A ball bearing in a motor's front shield has to be kept from moving rearward when someone pushes a pulley onto the shaft with up to 1,000 N. Design the piece that keeps it there.

Take the bearing's rear face as z = 0, rearward positive. The bearing is 62 mm across; only its outer ring, from 54 to 61 mm diameter, may be touched. The thin cover plate inside that lies 0.4 mm deeper. The inner ring, up to 40.2 mm, turns at 4,000 rpm with a 36 mm shaft collar. The hub around the bearing ends at z = −0.2 and has three M6 threads, 14 mm deep, on a 76 mm circle at 30, 150 and 270°. Everything, screw heads included, must stay within 110 mm diameter and end before z = 14, where the winding begins. It is dry and closed in there. Make 1,500 a year.

A flat ring does this, so it is laser-cut from 4 mm S355, tumbled to take off the burr and zinc plated. Nothing needs turning.

The 49 mm bore covers the whole contact face of the outer ring and clears the inner ring by 4.4 mm all round. The outside is 90 mm, which leaves 3.7 mm of metal beyond each 6.6 mm screw hole.

Since the hub lies 0.2 mm lower than the bearing, the ring bears on the bearing first. It also bends a little across that gap, so the screws get only 2 N m. That is too little to keep them from shaking loose beside the rotor, so they go in with thread lock. Each then presses with 2 / (0.2 × 0.006) = 1,670 N, and the three together with about 5,000 N, five times the push. With M6 heads the whole stands 10 mm high, short of the winding.

The part in OpenSCAD (millimetres):

```openscad
// Bearing ring.

$fn = 96;

CLEARANCE_M6 = 6.6;
FRONT_WEB_BORE = 49;
RING_CIRCLE = 76;
RING_SCREWS = [30, 150, 270];
RING_THICK = 4;
RING_D = 90;

module on_circle(diameter, angles) {
    for (a = angles)
        rotate(a)
            translate([diameter / 2, 0])
                children();
}

module clamp() {
    linear_extrude(RING_THICK)
        difference() {
            circle(d = RING_D, $fn = 192);
            circle(d = FRONT_WEB_BORE, $fn = 192);
            on_circle(RING_CIRCLE, RING_SCREWS)
                circle(d = CLEARANCE_M6);
        }
}

clamp();
```
